Each camera of a robot's tilting head looks out through a short nylon snout, and its raw opening needs a bright, durable rim that reads as an eye. The snout ends in a flat face 37 mm across with a 32.2 mm hole; take that face as zero. A 27 mm lens barrel stands in the middle and ends 3 mm ahead of it. Its domed glass is 12 mm across, level with the face at its edge and 1.5 mm ahead in the middle. The view must stay clear to 60° off the axis. When the head looks up, a clear dome leaves room for a rim 40 mm across and 7 mm ahead of the face. The head is balanced on small weights, so every gram this far forward counts. Forty are needed a year.

Weight and finish decide the material. In 6061-T6 the ring weighs about 9.5 g; brass would weigh three times that and need more counterweight. It is turned from bar and chrome plated for the bright rim.

A 32 mm spigot, 4 mm long, enters the snout's hole with 0.1 mm all round for adhesive. The 38 mm collar covers the 37 mm face and hides its edge.

The bore is 28 mm, which leaves 0.5 mm round the lens. The rim stands 6 mm ahead of the face, so the lens lies 3 mm behind it, safe from a flat hand or a table top during assembly.

The mouth opens to 34 mm over the last 2 mm. From the middle of the glass the front edge then lies at atan(17/4.5) = 75°, and from the edge of the glass at atan((17 - 6)/6) = 61°, so the 60° view stays clear. A 30 mm mouth would do from the middle, at atan(15/4.5) = 73°, but from the edge of the glass it would lie at atan((15 - 6)/6) = 56° and cut 4° into the view. The depth counts too: where the mouth begins, 4 mm ahead of the face, the bore lies at atan((14 - 6)/4) = 63° from the edge of the glass; 1 mm further on it would lie at 58°. A 1 mm chamfer takes off the outer corner, which passes closest to the dome, and leaves a flat 1 mm wide beside the mouth.

The part in build123d (millimetres):

```python
"""Eye ring."""

import math
from build123d import *

EYE_D = 38
EYE_BORE = 28


def outline(corners):
    """A face through corners (x, y) or (x, y, radius)."""
    points, ends, edges = [Vector(*c[:2]) for c in corners], [], []
    for k, corner in enumerate(corners):
        p, radius = points[k], corner[2] if len(corner) > 2 else 0
        a, b = (points[k - 1] - p).normalized(), (points[(k + 1) % len(points)] - p).normalized()
        half = math.radians(a.get_angle(b)) / 2
        ends.append((p + a * (radius / math.tan(half)), p + (a + b).normalized() * (radius / math.sin(half) - radius), p + b * (radius / math.tan(half))) if radius else (p, p, p))
    for k, (a, middle, b) in enumerate(ends):
        if a != b:
            edges.append(Edge.make_three_point_arc(a, middle, b))
        edges.append(Edge.make_line(b, ends[(k + 1) % len(ends)][0]))
    return Face(Wire(edges))


def turned(corners):
    """A body of revolution about z through corners (radius, z)."""
    return Solid.revolve(Plane.XZ * outline(corners), 360, Axis.Z)


EYE_RING = (((EYE_BORE / 2 + 2, -4), (EYE_BORE / 2 + 2, 0), (EYE_D / 2, 0), (EYE_D / 2, 5), (EYE_D / 2 - 1, 6)), ((EYE_BORE / 2, -4), (EYE_BORE / 2, 4), (EYE_BORE / 2 + 3, 6)))  # the mouth clears 60 degrees from the edge of the glass


def lathed(profile):
    outer, inner = profile
    return turned((*outer, *(reversed(inner) if inner else ((0, outer[-1][1]), (0, outer[0][1])))))


with BuildPart() as p:
    add(lathed(EYE_RING))

result = p.part
```
